A small robot arm turns on a hobby servo that hangs from a platform. Design that platform. Datum: the servo's shaft axis, with y toward the long end of its case.

- Servo case: 20 mm wide, from y = −10.1 to 30.3. It goes in from above, with its 1.2 mm thick lead folded against the short end. Its ears rest on top.
- Ear bolts: M3, at x = ±5, y = −14.65 and 34.85.
- Support: four M3 columns from below, at (±49.5, 0) and (0, ±49.5).
- Two spare ways through, one on each side of the servo, for leads with plugs of 7.9 × 2.6 mm.
- Load: 0.35 N m of tipping from the stretched arm, and 0.9 N m of twist at servo stall.
- Visible, indoors; 5,000 a year.

Everything the platform meets is a flat face or a through hole, so a flat disc does the job. It is laser-cut from 2 mm 5052 sheet in one pass, with no tooling, then tumbled and anodised black.

The window is 20.8 × 41.9 mm: 0.8 mm over the case in width and 1.5 mm in length, which lets the folded lead through with the servo. That still leaves 2 mm of metal between the window and the ear bolts' 3.6 mm holes.

A diameter of 115 mm leaves 6.2 mm outside the column holes. The weakest section runs along the window and has about 65 mm of sheet left. At 0.35 N m it sees 350 / (65 × 2² / 6) = 8 MPa, which is little for this alloy.

The two lead holes are 10 mm, since the plug measures 8.3 mm across its corners.

The part in CadQuery (millimetres):

```python
"""Round plate."""

import cadquery as cq

COLUMN_R = 49.5
PLATE_D, PLATE_T, PLATE_HOLE, CABLE_HOLE, CABLE_HOLE_R = 115, 2, 3.6, 10, 20.3
BIG_L = 40.4
BIG_W = 20
BIG_AX = 10.1
BIG_PITCH = 49.5
BIG_PITCH_Y = 10
BIG_MID = BIG_AX - BIG_L / 2
BIG_HOLES = [(BIG_MID + i * BIG_PITCH / 2, j * BIG_PITCH_Y / 2) for i in (-1, 1) for j in (-1, 1)]
LEAD_ROOM = 1.5  # more length in a closed window, which passes a servo with its lead
PLATE_WINDOW = (BIG_W + 0.8, BIG_L + LEAD_ROOM, 1)  # width, length and corner of the window that passes the base servo with its lead
PLATE_HOLES = ([(y, -x, PLATE_HOLE) for x, y in BIG_HOLES] + [(x, 0, CABLE_HOLE) for x in (-CABLE_HOLE_R, CABLE_HOLE_R)]
               + [(x * COLUMN_R, y * COLUMN_R, PLATE_HOLE) for x, y in ((1, 0), (0, 1), (-1, 0), (0, -1))])

width, length, corner = PLATE_WINDOW
window = (
    cq.Workplane("XY")
    .center(0, -BIG_MID)
    .rect(width, length)
    .extrude(PLATE_T)
    .edges("|Z")
    .fillet(corner)
)

plate = cq.Workplane("XY").circle(PLATE_D / 2).extrude(PLATE_T).cut(window)
for x, y, d in PLATE_HOLES:
    plate = plate.cut(cq.Workplane("XY").center(x, y).circle(d / 2).extrude(PLATE_T))

result = plate
```
